One pinion has to serve two drives on the same robot, a lift and a swinging gripper. That makes four a year.

Both shafts are 12 mm hexagon. Both driven gears have 70 teeth, module 1.25, 20 degrees, in aluminium, at a centre distance of 55 mm. The lift's gear is 10.8 mm wide, the gripper's 8 mm.

On the lift's shaft, 13.2 mm are free between the neighbouring gear and a bearing ring. On the gripper's shaft there is more, and a spacer fills the difference.

Peak torque at the pinion is 5.2 N m in the lift and 10.8 N m in the gripper drive, reversing. Both run open with grease.

A 70-tooth gear at 55 mm leaves 18 teeth for the pinion. That is enough to avoid undercut, so standard teeth will do.

The gripper drive is the worse case. Its tangential tooth force is 10.8 / 0.01125 = 960 N on an 8 mm face. With a form factor of 0.31 the root stress is about 310 MPa, so I choose 42CrMo4 steel. The hexagon bore decides too: only 2.7 mm remain between its corners and the tooth roots.

The pinion is 13 mm wide. This fills the lift's shaft with 0.2 mm to spare, and covers either gear without exact alignment.

It has no hub and no set screw, since the hexagon carries the torque and the neighbours hold it along the shaft. The blank is turned, broached to 12.1 mm across flats, and hobbed.

CAD program (CadQuery, mm):

```python
"""Final pinion."""

import math
import cadquery as cq

HEX = 12
HEX_PLAY = 0.1
MODULE = 1.25
BACKLASH = 0.08
FINAL_PINION_TEETH = 18
FINAL_PINION_W = 13


def polar(r, angle):
    return r * math.cos(math.radians(angle)), r * math.sin(math.radians(angle))


def hex_hole(across, depth):
    return cq.Workplane("XY").polygon(6, (across + HEX_PLAY) / math.cos(math.radians(30))).extrude(depth)


def tooth_half_angle(r, teeth, module):
    """Half the angle that a 20 degree involute tooth takes at radius r."""
    pressure = math.radians(20)
    roll = math.acos(min(module * teeth / 2 * math.cos(pressure) / r, 1))
    thick = module * math.pi / 2 - BACKLASH
    return math.degrees(thick / (module * teeth) + math.tan(pressure) - pressure - math.tan(roll) + roll)


def tip_r(teeth):
    return MODULE * (teeth / 2 + 1)


def spur_teeth(teeth):
    """A spur gear's outline, with a tooth on +x."""
    tip = tip_r(teeth)
    root = tip - 2.25 * MODULE
    base = MODULE * teeth / 2 * math.cos(math.radians(20))
    middle = (base + tip) / 2
    foot, waist, crest = [tooth_half_angle(r, teeth, MODULE) for r in (base, middle, tip)]
    step = 360 / teeth
    outline = cq.Workplane("XY").moveTo(*polar(root, -foot))
    for a in (k * step for k in range(teeth)):
        outline = (
            outline.lineTo(*polar(base, a - foot))
            .threePointArc(polar(middle, a - waist), polar(tip, a - crest))
            .threePointArc(polar(tip, a), polar(tip, a + crest))
            .threePointArc(polar(middle, a + waist), polar(base, a + foot))
            .lineTo(*polar(root, a + foot))
            .threePointArc(polar(root, a + step / 2), polar(root, a + step - foot))
        )
    return outline.close()


teeth = FINAL_PINION_TEETH
width = FINAL_PINION_W

gear = spur_teeth(teeth).extrude(width).cut(hex_hole(HEX, width))

result = gear
```
